The fork frame of a 5 t pallet truck has an upright heel plate with ribs behind it. This part closes the ribs' tops, stiffens the heel and carries a sheet guard. 150 a year, indoors.

Datum: frame's middle and the heel plate's rear face, which the ribs meet. The plate is 730 mm wide and rises 15 mm above the ribs' tops.
- Four webs, 15 mm thick, are centred 154 and 352 mm to each side.
- Between each pair of webs stand two 20 mm cheeks, centred 215.5 and 290.5 mm out. Near the top, each pair of cheeks takes a link's 17 kN, level towards the heel plate.
- Two 20 mm lugs, centred 37.5 mm out, lead a lift cylinder's push into the heel plate.
- The 3 mm guard on top has M6 holes 17 mm from the datum face, at the middle and 310 mm out.
- At full lift, a fixed shelf's edge passes 55 mm from the datum face.

A flat bar does the job: 718 × 50 × 15 mm of S355, laser-cut and welded to the heel plate and to the tops of webs, cheeks and lugs. Its ends lie 0.5 mm inside the outer webs' outer faces.

The shelf sets the depth. With 50 mm, the cap passes the shelf's edge at 5 mm.

Each link loads the cap as a level beam between two webs 198 mm apart. Two cheeks share 17 kN, each 61.5 mm from the nearer web: 8.5 kN × 61.5 mm = 0.52 kN m. If the cap took it alone, 15 × 50² / 6 = 6,250 mm³ would see 84 MPa. The heel plate welded to its edge shares the load.

At 15 mm thick, the cap ends flush with the heel plate's top, so the guard lies flat. Three M6 threads hold it, with no nuts in the closed heel.

The part in CadQuery (millimetres):

```python
"""Heel cap. x = 0 is the frame's middle, y = 865 (HEEL_Y) the heel plate's rear face, z = 0 the ribs' tops."""

import cadquery as cq

FORK_START = 811
HEEL_Y = 865
HEEL_HALF = 365
HEEL_CAP = 15
HEEL_GUARD_SCREWS = [(x, 848) for x in (-310, 0, 310)]

cap = (
    cq.Workplane("XY")
    .moveTo(-HEEL_HALF + 6, FORK_START + 4)
    .lineTo(HEEL_HALF - 6, FORK_START + 4)
    .lineTo(HEEL_HALF - 6, HEEL_Y)
    .lineTo(-HEEL_HALF + 6, HEEL_Y)
    .close()
    .extrude(HEEL_CAP)
    .cut(cq.Workplane("XY").pushPoints(HEEL_GUARD_SCREWS).circle(6 / 2).extrude(HEEL_CAP))
)

result = cap
```
